- Holds one swinging blade under a robotic mower's disc and is its pivot.
- Datum: the lower face of a brass M4 insert in the disc, 8 mm long and 7 mm across flats. The screw enters from below.
- Blade: 0.6 mm thick, 18 mm wide, with a 5.8 mm hole. It must stay free to swing when the screw is fully tight.
- The blade pulls sideways with 12.5 N at 2,200 rpm, and stones strike it from either side.
- The head runs through grass close to the ground.
- Owners undo it with a common hexagon key, after a season in wet clippings.
- 60,000 a year, plus spares.

The screw must be tight while the blade stays loose, so a shoulder does the clamping: 5.6 mm across and 1.0 mm long, seated on the brass. The 0.6 mm blade keeps 0.4 mm of play under the head.

Below the shoulder a relief, 3.1 mm across and 0.9 mm long, lets the M4 thread end cleanly and the shoulder seat flat. It is the weakest section. Tightened to 1.5 N m, the screw pulls about 1.9 kN, 250 MPa on 7.5 mm². Boron steel hardened to class 10.9 leaves a wide margin for blows. But so short a screw stretches only about 0.004 mm, and a little settling of the faces can use that up. It therefore goes in with removable thread-locker, put on afresh whenever the blades are changed.

The head is 10 mm across, well over the blade's hole, and only 2.6 mm high, with a coned edge that lets grass slide off. Its 2.5 mm hexagon socket is 2 mm deep. The shape is headed from wire and the thread and relief are rolled, so nothing is cut. Zinc plating keeps it removable.

The model, in FreeCAD:

```python
"""Blade screw. M4 shoulder screw; the shoulder's end is at z = 0 and the thread points down."""

import math

import FreeCAD as App
import Part
from FreeCAD import Vector


def turned(profile):
    """A body of revolution about z from (radius, z) corners."""
    points = [Vector(r, 0, z) for r, z in profile]
    face = Part.Face(Part.makePolygon(points + points[:1]))
    return face.revolve(Vector(0, 0, 0), Vector(0, 0, 1), 360)


def hexagon(across_flats, z):
    radius = across_flats / 2 / math.cos(math.radians(30))
    points = [Vector(radius * math.cos(math.radians(60 * i)), radius * math.sin(math.radians(60 * i)), z) for i in range(6)]
    return Part.Face(Part.makePolygon(points + points[:1]))


SCREW_HEAD, SCREW_SHOULDER, SCREW_LENGTH, SCREW_SOCKET = (10, 2.6), (5.6, 1), 8, (2.5, 2)  # across and high; the blades' screws
SCREW_RELIEF = (3.1, 0.9)  # across and long, under the shoulder
SCREW_TOP = SCREW_SHOULDER[1] + SCREW_HEAD[1]
SCREW_HEAD_PROFILE = [(SCREW_SHOULDER[0] / 2, 0), (SCREW_SHOULDER[0] / 2, SCREW_SHOULDER[1]), (SCREW_HEAD[0] / 2, SCREW_SHOULDER[1]), (SCREW_HEAD[0] / 2, SCREW_TOP - 1), (SCREW_HEAD[0] / 2 - 1.5, SCREW_TOP), (0, SCREW_TOP)]

screw = turned([(0, -SCREW_LENGTH), (2, -SCREW_LENGTH), (2, -SCREW_RELIEF[1]), (SCREW_RELIEF[0] / 2, -SCREW_RELIEF[1]), (SCREW_RELIEF[0] / 2, 0), *SCREW_HEAD_PROFILE])
screw = screw.cut(hexagon(SCREW_SOCKET[0], SCREW_TOP).extrude(Vector(0, 0, -SCREW_SOCKET[1])))

result = screw
Part.show(result)
```
